This fixed base carries a robot's slewing reducer and encloses its cables. The datum is the underside, on the upright axis. Four M20 bolts hold it at x ±170, y ±145 mm, on 12 mm pins at (140, 160) and (−130, −160). The oil-filled reducer sits at height 235 on a 176 mm spigot, with twelve M10 on a 144 mm circle. A 68 mm cable tube passes down the axis. The column turns above height 287. Its dog pushes a loose block, 20 mm wide, round a track of 143 mm radius and 250 high, against two steel tubes, 20.6 × 64 mm. They take 17 kN, or 27 kN while folding in a crash. Two plates of 112 × 232 mm for plugs and electronics close the rear at x −215. Tilting reaches 3 kN m and twist 2,450 N m, or 3.8 kN m in a crash. Yearly need: 1,500.

A hollow, stiff body with many faces at 1,500 a year suits a sand casting in ductile iron, machined afterwards. One core, open below, forms the cable room and the two rear windows. The drum's wall is about 14 mm thick, the foot 28 mm under the bolts, and the deck under the reducer 25 mm.

Above the deck a raised land carries the block's track, a groove 20.4 mm wide and 20 mm deep. Each steel tube lies in a pocket that leaves room for its folds, most of it on the inner side. The rim ends at 284 mm, 3 mm below the column. An 8 mm hole drains this well to the outside. The ring milled round the reducer lies at 241 mm, 3 mm below the cast floor. A hole that ended level with that floor would leave the ring wet, to 1 mm above the lower edge of the reducer's case. So the hole's centre is 244 mm high and its lowest point 240 mm, and a channel 10 mm wide, with its floor at 241 mm, joins it to the ring.

O-ring grooves above and below the deck keep the reducer's oil from the screw holes and the cable room. An M16 drain leads out through the drum's side. The drum narrows upwards, which gives the pattern its draft.

The model, in CadQuery:

```python
"""Base."""

import math
import cadquery as cq

A1_SWING = 185
PRESS = 0.02
LEAD_IN = 0.5
PITCH = {3: 0.5, 4: 0.7, 5: 0.8, 6: 1, 8: 1.25, 10: 1.5, 12: 1.75, 16: 2, 20: 2.5}
CLEAR = {3: 3.4, 4: 4.5, 5: 5.5, 6: 6.6, 8: 9, 10: 11, 20: 22}
ZERO_MARK = 4
MARK_DEPTH = 4
OVERRUN = 2  # degrees from the end of a range to its stop


class Holes:
    """Like holes in a face whose normal points out of the metal."""

    def __init__(self, face, spots, d, depth, kind="drill", through=False, above=0):
        self.face = face
        self.spots = spots
        self.d = d
        self.depth = depth
        self.kind = kind  # drill, tap or ream
        self.through = through
        self.above = above  # metal that stands above the face


def up(z, x=0, y=0):
    return cq.Plane((x, y, z), (1, 0, 0), (0, 0, 1))


def down(z, x=0, y=0):
    return cq.Plane((x, y, z), (1, 0, 0), (0, 0, -1))


def behind(x, y=0, z=0):
    return cq.Plane((x, y, z), (0, 1, 0), (-1, 0, 0))


def polar(r, angle):
    return r * math.cos(math.radians(angle)), r * math.sin(math.radians(angle))


def outward(r, angle, z):
    """The face of an upright round at this angle."""
    return cq.Plane((*polar(r, angle), z), (*polar(1, angle + 90), 0), (*polar(1, angle), 0))


def upright(angle, z, x=0, y=0):
    """An upright plane whose x axis points at this angle and whose y axis points up."""
    return cq.Plane((x, y, z), (*polar(1, angle), 0), (*polar(1, angle - 90), 0))


def subtends(length, r):
    return math.degrees(math.asin(length / r))


def ring(r, count, start=None):
    """Spots on a circle; they straddle the x axis unless the first angle is given."""
    return [polar(r, (180 / count if start is None else start) + k * 360 / count) for k in range(count)]


def corners(x, y):
    return [(x, y), (-x, y), (-x, -y), (x, -y)]


A1_REDUCER_HEAD = 88  # radius
A1_OUTPUT_BOLTS = ring(72, 12)
A1_DOWEL = [(72, 0)]
MAIN_DOWEL = (10, 28)
BASE_FOOT, BASE_FOOT_HEIGHT = (410, 372), 28
BASE_RADIUS, BASE_HEIGHT, BASE_WALL, WELL_RADIUS = 179, 284, 14, 155
BASE_REAR, PLUG_BOX_WIDTH, PLUG_BOX_HEIGHT = -215, 232, 250
DECK_UNDER, DECK_SEAT, DECK_TOP = 210, 235, 241
WINDOW_Y, WINDOW_Z, WINDOW_SIZE = 57, 133, (80, 190)
PLATE_Y = 57
PLATE_SCREWS = corners(49, 108)
HOLD_DOWN, BASE_PINS = corners(170, 145), [(140, 160), (-130, -160)]  # a round pin and a diamond pin; turned by half a turn, the base would fit them but miss its bolts by 10
BASE_PIN = (12, 30)
TUBE_D = 68
TUBE_SCREWS = ring(43, 4)
BASE_SEAT = (up(DECK_TOP), [(2 * A1_REDUCER_HEAD, DECK_TOP - DECK_SEAT), (TUBE_D, DECK_TOP - DECK_UNDER)])
DECK_SEALS, SEAL_GROOVE = {"Deck": (up(DECK_SEAT), 98), "Tube": (down(DECK_UNDER), 72)}, (2.8, 1.5)  # O-rings of 2 keep the A1 oil from the screw holes and the base
DECK_FACED, DECK_CLEARED = 88, 105  # radii faced for the screw heads and for the reducer
DRAG_ANGLE, DRAG_RADIUS, DRAG_WIDTH, DRAG_PLAY, DRAG_ARC = 90, 143, 20, 0.4, 24
DRAG_FLOOR = 250
DRAG_LAND = (36, 270)
DOG = (20, 45)
DRAG_TRAVEL = A1_SWING + OVERRUN - 180 + DRAG_ARC / 2 + subtends(DOG[0] / 2, DRAG_RADIUS)
CRUSH_LENGTH = 64
CRUSH_RADIUS = 140
DOME_RADIUS = 10
CRUSH_PIN, CRUSH_PIN_AT, CRUSH_PIN_SEAT = (4, 28), 6, 8  # ISO 8752, this far from the end that bears on the pocket's wall
CRUSH_POCKET, CRUSH_CORNER = (-26, 14), 3.2  # room for the folds, inward and outward of the tube's axis
CRUSH_MOUTH = math.hypot(CRUSH_RADIUS, CRUSH_LENGTH / 2)
DRAG_END = DRAG_TRAVEL + DRAG_ARC / 2 + subtends(DOME_RADIUS, CRUSH_MOUTH)
CRUSH_ANGLE = DRAG_END + subtends(CRUSH_LENGTH / 2, CRUSH_MOUTH)
CRUSH_FLOORS = {side: up(DRAG_FLOOR, *polar(CRUSH_RADIUS, angle)).rotated((0, 0, angle)) for side in (-1, 1) for angle in [DRAG_ANGLE + side * CRUSH_ANGLE]}
A1_DRAIN, A1_DRAIN_FROM, DRUM_TOP = outward(175, 90, 222), 42, 174.3  # under the reducer and out through the drum; the drum's radius under its rim
A1_GAUGE = polar(166, 60)
DECK_PLUGS = ring(118, 4)  # the casting is clamped through these holes for milling, and they are plugged afterwards
HARNESS_CLAMP_SPOT, BASE_EARTH_SPOT = (0, 112), (-112, 40)  # under the deck
WEEP_ANGLE, WEEP_CHANNEL = -20, (100, 148, 10)  # the channel from the ring milled round the reducer to the weep: the radii where its round ends are centred, and its width
BASE_HOLES = {
    "clamping": Holes(up(DECK_TOP + 3), DECK_PLUGS, 6.8, DECK_TOP - DECK_UNDER + 6, through=True),
    "deck plugs": Holes(up(DECK_TOP + 3), DECK_PLUGS, 8, 12, "tap"),
    "crush pins": Holes(up(DRAG_FLOOR), [polar(math.hypot(CRUSH_RADIUS, along), DRAG_ANGLE + side * (CRUSH_ANGLE + math.degrees(math.atan2(along, CRUSH_RADIUS))))
                                         for side in (-1, 1) for along in [CRUSH_LENGTH / 2 - CRUSH_PIN_AT]], CRUSH_PIN[0], CRUSH_PIN_SEAT),
    "oil shaft": Holes(up(DECK_SEAT), [(0, A1_DRAIN_FROM)], 8, DECK_SEAT - A1_DRAIN.origin.z),
    "oil way": Holes(A1_DRAIN, [(0, 0)], 14, A1_DRAIN.origin.y - A1_DRAIN_FROM - 1, above=1),
    "oil drain": Holes(A1_DRAIN, [(0, 0)], 16, 14, "tap", above=1),
    "weep": Holes(outward(DRUM_TOP, WEEP_ANGLE, DECK_TOP + 3), [(0, 0)], 8, 26, through=True, above=1),  # the well drains to the outside, from 1 below its channel's floor
    "side": Holes(outward(DRUM_TOP, -128, 250), [(0, 0)], 6, 12, "tap"),
    "box top": Holes(up(PLUG_BOX_HEIGHT), [(-160, -98)], 6, 12, "tap"),
    "zero": Holes(up(BASE_HEIGHT), [A1_GAUGE], ZERO_MARK, MARK_DEPTH),
    "under deck": Holes(down(DECK_UNDER - 3), [HARNESS_CLAMP_SPOT, BASE_EARTH_SPOT], 6, 11, "tap"),
    "hold down": Holes(down(0), HOLD_DOWN, CLEAR[20], BASE_FOOT_HEIGHT, through=True),
    "pins": Holes(down(0), [(x, -y) for x, y in BASE_PINS], BASE_PIN[0] + 0.02, 14, "ream"),
    "output": Holes(down(DECK_UNDER), A1_OUTPUT_BOLTS, CLEAR[10], DECK_SEAT - DECK_UNDER, through=True),
    "dowel": Holes(up(DECK_SEAT), A1_DOWEL, MAIN_DOWEL[0] - PRESS, MAIN_DOWEL[1] / 2, "ream"),
    "tube": Holes(down(DECK_UNDER), TUBE_SCREWS, 5, 10, "tap"),
    "plates": Holes(behind(BASE_REAR, 0, WINDOW_Z), [(side * PLATE_Y + u, v) for side in (-1, 1) for u, v in PLATE_SCREWS], 5, 9, "tap"),
}


def turn(outline, corner, radius):
    """Revolves an outline of (radius, height) about the z axis, with one corner rounded."""
    sketch = (
        cq.Sketch()
        .polygon([*outline, outline[0]])
        .vertices(cq.selectors.NearestToPointSelector((*corner, 0)))
        .fillet(radius)
    )
    return cq.Workplane("XZ").placeSketch(sketch).revolve(360, (0, 0), (0, 1))


def bow(plane, radius, middle, arc, width):
    """A round-ended arc about the plane's origin."""
    first, last = middle - arc / 2, middle + arc / 2
    inner, outer = radius - width / 2, radius + width / 2
    tip, lean = math.hypot(radius, width / 2), math.degrees(math.atan2(width / 2, radius))
    return (
        cq.Workplane(plane)
        .moveTo(*polar(outer, first))
        .threePointArc(polar(outer, middle), polar(outer, last))
        .threePointArc(polar(tip, last + lean), polar(inner, last))
        .threePointArc(polar(inner, middle), polar(inner, first))
        .threePointArc(polar(tip, first - lean), polar(outer, first))
        .close()
    )


def drag_land():
    """A round-ended arc with drafted walls, which carries the drag slot."""
    radius, arc = DRAG_RADIUS + 3, 2 * CRUSH_ANGLE + 44
    first, last = DRAG_ANGLE - arc / 2, DRAG_ANGLE + arc / 2
    height = DRAG_LAND[1] - DECK_TOP
    foot = DRAG_LAND[0] / 2
    top = foot - height * math.tan(math.radians(2))
    land = (
        cq.Workplane(upright(first, DECK_TOP))
        .polyline([(radius - foot, 0), (radius + foot, 0), (radius + top, height), (radius - top, height)])
        .close()
        .revolve(arc, (0, 0), (0, 1))
    )
    for end, start in ((first, first + 180), (last, last)):
        land = land.union(
            cq.Workplane(upright(start, DECK_TOP, *polar(radius, end)))
            .polyline([(0, 0), (foot, 0), (top, height), (0, height)])
            .close()
            .revolve(180, (0, 0), (0, 1))
        )
    return land


def face_off(body, plane, width=900, height=900):
    """Takes off the stock that stands beyond a machined face."""
    return body.cut(cq.Workplane(plane).rect(width, height).extrude(20))


def bore(body, face, steps):
    """A stepped bore, each step (across, deep), with a lead-in at its mouth."""
    for d, depth in steps:
        body = body.cut(cq.Workplane(face).circle(d / 2).extrude(-depth))
    mouth = steps[0][0] / 2
    return body.cut(cq.Solid.makeCone(mouth + LEAD_IN, mouth, LEAD_IN, face.origin, face.zDir * -1))


def drilled_depth(holes):
    """A blind tapped or reamed hole is drilled deeper than it is finished."""
    return holes.depth + (0 if holes.through else {"drill": 0, "ream": 1, "tap": 2 * PITCH.get(holes.d, 1)}[holes.kind])


def core_size(holes):
    return round({"drill": holes.d, "ream": holes.d - (0.2 if holes.d < 13 else 0.5), "tap": holes.d - PITCH.get(holes.d, 1)}[holes.kind] + 0.001, 1)


def drill(body, *patterns):
    for holes in patterns:
        over = 1 if holes.through else 0
        body = body.cut(
            cq.Workplane(holes.face)
            .workplane(offset=holes.above)
            .pushPoints(holes.spots)
            .circle(holes.d / 2)
            .extrude(-(holes.above + holes.depth + over))
        )
        if drilled_depth(holes) > holes.depth:
            body = body.cut(
                cq.Workplane(holes.face)
                .pushPoints(holes.spots)
                .circle(core_size(holes) / 2)
                .extrude(-drilled_depth(holes))
            )
    return body


def base_skin():
    skin = (
        cq.Workplane(up(-3))
        .placeSketch(cq.Sketch().rect(*BASE_FOOT).vertices().fillet(32))
        .extrude(BASE_FOOT_HEIGHT + 6, taper=2)
    )
    rows = ((-3, BASE_REAR - 5.8, PLUG_BOX_WIDTH / 2 + 4.5), (PLUG_BOX_HEIGHT, BASE_REAR - 1.3, PLUG_BOX_WIDTH / 2))
    box = cq.Solid.makeLoft([
        cq.Wire.makePolygon([cq.Vector(x, -y, z), cq.Vector(-40, -y, z), cq.Vector(-40, y, z), cq.Vector(x, y, z)], close=True)
        for z, x, y in rows
    ])
    skin = skin.union(cq.Workplane(obj=box).faces(">Z").edges("<Y or >Y").fillet(5))
    foot = BASE_FOOT_HEIGHT + 3
    drum = turn(
        [(0, foot - 9), (BASE_RADIUS + 4, foot - 9), (BASE_RADIUS + 3.8, foot), (BASE_RADIUS - 0.6, foot + 1), (BASE_RADIUS - 5.5, BASE_HEIGHT + 3), (0, BASE_HEIGHT + 3)],
        (BASE_RADIUS - 0.6, foot + 1), 4,
    )
    well = turn(
        [(0, DECK_TOP + 3), (WELL_RADIUS, DECK_TOP + 3), (WELL_RADIUS + 3, BASE_HEIGHT + 10), (0, BASE_HEIGHT + 10)],
        (WELL_RADIUS, DECK_TOP + 3), 6,
    )
    return skin.union(drum).cut(well).union(drag_land())


def base_room():
    """Open below, with a hole in the deck and two windows at the rear"""
    inner = BASE_RADIUS - BASE_WALL
    room = turn(
        [(0, -20), (inner + 0.3, -20), (inner - 4, DECK_UNDER - 3), (TUBE_D / 2 - 4, DECK_UNDER - 3), (TUBE_D / 2 - 4.5, DECK_TOP + 20), (0, DECK_TOP + 20)],
        (inner - 4, DECK_UNDER - 3), 14,
    )
    windows = (
        cq.Workplane(behind(-140, 0, WINDOW_Z))
        .pushPoints([(WINDOW_Y, 0), (-WINDOW_Y, 0)])
        .rect(*WINDOW_SIZE)
        .extrude(100)
        .edges("|X")
        .fillet(12)
    )
    plug_box = (
        cq.Workplane(behind(-100, 0, WINDOW_Z - 12))
        .rect(2 * WINDOW_Y + WINDOW_SIZE[0] - 4, WINDOW_SIZE[1] - 30)
        .extrude(-BASE_REAR - 100 - BASE_WALL - 2)
        .edges("|X")
        .fillet(12)
    )
    return room.union(windows).union(plug_box)


def crush_pocket(side):
    """Its corners, anticlockwise from the open side."""
    (inner, outer), (low, high) = CRUSH_POCKET, sorted((side * CRUSH_LENGTH / 2, -side * (CRUSH_LENGTH / 2 + DOME_RADIUS)))
    return [(inner, low), (outer, low), (outer, high), (inner, high)]


def make_base():
    base = base_skin().cut(base_room())
    for face in (down(0), up(BASE_HEIGHT), behind(BASE_REAR)):
        base = face_off(base, face)
    base = base.cut(cq.Workplane(down(DECK_UNDER)).circle(DECK_FACED).extrude(5))
    base = base.cut(cq.Workplane(up(DECK_TOP)).circle(DECK_CLEARED).extrude(5))
    base = bore(base, *BASE_SEAT)
    for face, inside in DECK_SEALS.values():
        near, far = (inside / 2 + 1 + side * SEAL_GROOVE[0] / 2 for side in (-1, 1))
        base = base.cut(cq.Workplane(face).circle(far).circle(near).extrude(-SEAL_GROOVE[1]))
    base = base.cut(bow(up(DRAG_FLOOR), DRAG_RADIUS, DRAG_ANGLE, 2 * DRAG_END, DRAG_WIDTH + DRAG_PLAY).extrude(DRAG_LAND[1] - DRAG_FLOOR))
    for side, floor in CRUSH_FLOORS.items():
        base = base.cut(
            cq.Workplane(floor)
            .polyline(crush_pocket(side))
            .close()
            .extrude(BASE_HEIGHT - DRAG_FLOOR)
            .edges("|Z")
            .fillet(CRUSH_CORNER)
        )
    base = base.cut(
        cq.Workplane(up(DECK_TOP).rotated((0, 0, WEEP_ANGLE)))
        .moveTo(sum(WEEP_CHANNEL[:2]) / 2, 0)
        .slot2D(WEEP_CHANNEL[1] - WEEP_CHANNEL[0] + WEEP_CHANNEL[2], WEEP_CHANNEL[2])
        .extrude(10)
    )
    base = drill(base, Holes(up(BASE_FOOT_HEIGHT + 4), HOLD_DOWN, 40, 4), *BASE_HOLES.values())
    way = BASE_HOLES["oil way"]
    return base.cut(cq.Solid.makeCone(way.d / 2, 0, 0.3 * way.d, way.face.toWorldCoords((0, 0, -way.depth)), way.face.zDir * -1))


result = make_base()
```
